A chain hoist lifts a pallet table, and near each end of its 50 mm drive shaft this plate holds a bearing. From the shaft's axis, the only support is a welded frame tube, 140 mm wide and 100 mm high, whose near side is 100 mm to the right and whose top is 90 mm below; the floor is 190 mm below. The bearing's flange is 143 mm square, with four M14 screws on a square of 111 mm. At full load the chains lift the bearing with 14 kN. Dust settles on everything here, and 80 plates are needed a year.

The bearing hangs 100 mm to one side of its only support and is pulled upwards, so the plate works as a short bracket. I cut it by laser from 15 mm S235, which gives the M14 screws a full diameter of thread, and tap it in a jig.

The outline steps round the tube's corner. One edge runs 70 mm down the tube's side and another 130 mm along its top. Welds on two faces at right angles resist both the lift and the turning moment, and the step locates the plate. Above the tube's corner the plate is 160 mm high, so 14 kN x 100 mm gives 1.4 kN m / 64,000 mm3 = 22 MPa.

Round the bearing the plate reaches 85 mm from the axis, 13.5 mm past the flange. The shaft passes through a 70 mm hole with 10 mm to spare all round. A sloping edge takes away the corner above the tube, which carries little.

The model, in build123d:

```python
"""Hoist bearing plate. From the shaft's axis; it reaches over the frame tube."""

import math
from collections import namedtuple
from build123d import *

BACK = (0, 1, 0)
Unit = namedtuple("Unit", "length width bolts bolt flange hub bore ring rim grub")  # self-aligning flanged bearing units, ISO 3228
UCF210 = Unit(143, 112, 111, 14, 18, 40, 50, 54.6, 62.5, 10)
POST = 140
BEAM = 100
BAY_R = 2410
SERVICE_L = BAY_R + POST
PIN_X = (245, 2310)
HOIST_X = PIN_X[1]
HOIST_Z = 190
HOIST_D = 50
HOIST_PLATE_T = 15


def facing(at, way, across=None):
    """A place whose z axis points that way."""
    return Plane(at, x_dir=across, z_dir=way).location


def ring_of(diameter, count, start=0):
    return [(diameter / 2 * math.cos(a), diameter / 2 * math.sin(a), 0) for a in (math.radians(start + k * 360 / count) for k in range(count))]


def bolts_of(unit):
    return ring_of(unit.bolts * math.sqrt(2), 4, 45) if unit is UCF210 else ring_of(unit.bolts, 2)


def pegs(points, way, d, length, origin=(0, 0, 0), mode=Mode.ADD):
    """Cylinders that start at the points and run that way."""
    with Locations(*[facing(Vector(p) - Vector(origin), way) for p in points]):
        Cylinder(d / 2, length, align=(Align.CENTER, Align.CENTER, Align.MIN), mode=mode)


def holes(points, way, d, depth, origin=(0, 0, 0)):
    pegs(points, way, d, depth, origin, Mode.SUBTRACT)


def outline(plane, points, radius=0):
    """A polygon with rounded corners."""
    with BuildSketch(plane) as shape:
        Polygon(*(points if sum(a[0] * b[1] - a[1] * b[0] for a, b in zip(points, [*points[1:], points[0]])) > 0 else points[::-1]), align=None)
        if radius:
            fillet(shape.vertices(), radius)
    return shape.sketch


near, far, tie = BAY_R - HOIST_X, SERVICE_L - HOIST_X - 10, BEAM - HOIST_Z
with BuildPart() as part:
    extrude(outline(Plane.XZ, [(-85, -85), (near - 50, tie - 70), (near, tie - 70), (near, tie), (far, tie), (far, tie + 30), (85, 85), (-85, 85)]), amount=HOIST_PLATE_T / 2, both=True)
    holes([(0, -HOIST_PLATE_T / 2, 0)], BACK, HOIST_D + 20, HOIST_PLATE_T)
    holes([(x, -HOIST_PLATE_T / 2, z) for x, z, _ in bolts_of(UCF210)], BACK, UCF210.bolt, HOIST_PLATE_T)

result = part.part
```
